This part closes the top of a capacitor's drive housing and stops the lead screw from climbing out. Heights are from the housing's top face.

- Housing: aluminium, with six M3 threads, 7 mm deep, on a 33 mm circle
- Bearing: its upper washer, 26 mm across, ends level with the face and turns with the screw. It floats in a 27 mm bore and must not rub
- Screw: a 20 mm shoulder, 2 mm high, stands on the washer; above it the shaft is 12 mm. Allow about 0.3 mm of end play
- A coupling grips the shaft from 8 mm upward, so stay below 6 mm, screw heads included
- If the motor runs into the lower stop, the shoulder pushes up with as much as 1,600 N
- Removed for greasing with a hand key

Most of this disc is clearance, and the little that remains has to hold 1,600 N. It is turned from 6061-T6 aluminium, 42 mm across and 4 mm thick, which keeps it well under the coupling.

Underneath, a 27 mm recess 0.5 mm deep clears the turning washer. Inside that, a 21 mm recess 2.3 mm deep gives the shoulder its 0.3 mm of end play. The shaft passes through a 12.5 mm hole.

This leaves 1.7 mm of metal above the shoulder. At the recess's edge that is π × 21 × 1.7 = 112 mm² in shear, so 1,600 N gives 14 MPa. Bending there is at most about 24 N/mm × 2.4 mm × 6 / 1.7² = 120 MPa, which 6061-T6 stands.

Six countersunk M3 screws share the push at 267 N each, and their heads sink into the disc. M3 x 10 screws reach 6 mm into the 7 mm threads. The outer edges have 0.3 mm chamfers.

The model, in OpenSCAD:

```openscad
// Cover disc.

$fn = 96;

END_PLAY = 0.3;
FINE_BREAK = 0.3;
// ISO 10642 M3
CSK_D = 6.8;
CSK_HOLE = 3.4;
RACE_ROOM = 27;
RACE_CLEAR = 0.5;
COVER_D = 42;
COVER_T = 4;
COVER_HOLE = 12.5;
COVER_PCD = 33;
COVER_SCREWS = 6;
SHOULDER_H = 2;
SHOULDER_ROOM = 21;

eps = 0.01;

// The disc with its bore, both recesses and the broken outer edges.
module disc() {
    recess = SHOULDER_H + END_PLAY;
    rotate_extrude()
        polygon([
            [COVER_HOLE / 2, recess],
            [SHOULDER_ROOM / 2, recess],
            [SHOULDER_ROOM / 2, RACE_CLEAR],
            [RACE_ROOM / 2, RACE_CLEAR],
            [RACE_ROOM / 2, 0],
            [COVER_D / 2 - FINE_BREAK, 0],
            [COVER_D / 2, FINE_BREAK],
            [COVER_D / 2, COVER_T - FINE_BREAK],
            [COVER_D / 2 - FINE_BREAK, COVER_T],
            [COVER_HOLE / 2, COVER_T]
        ]);
}

// A through hole with a 90 degree countersink in the top face.
module countersunk_hole() {
    sink = (CSK_D - CSK_HOLE) / 2;
    translate([0, 0, -eps])
        cylinder(d = CSK_HOLE, h = COVER_T + 2 * eps);
    translate([0, 0, COVER_T - sink])
        cylinder(r1 = CSK_HOLE / 2, r2 = CSK_D / 2 + eps, h = sink + eps);
}

difference() {
    disc();
    for (i = [0 : COVER_SCREWS - 1])
        rotate([0, 0, i * 360 / COVER_SCREWS])
            translate([COVER_PCD / 2, 0, 0])
                countersunk_hole();
}
```
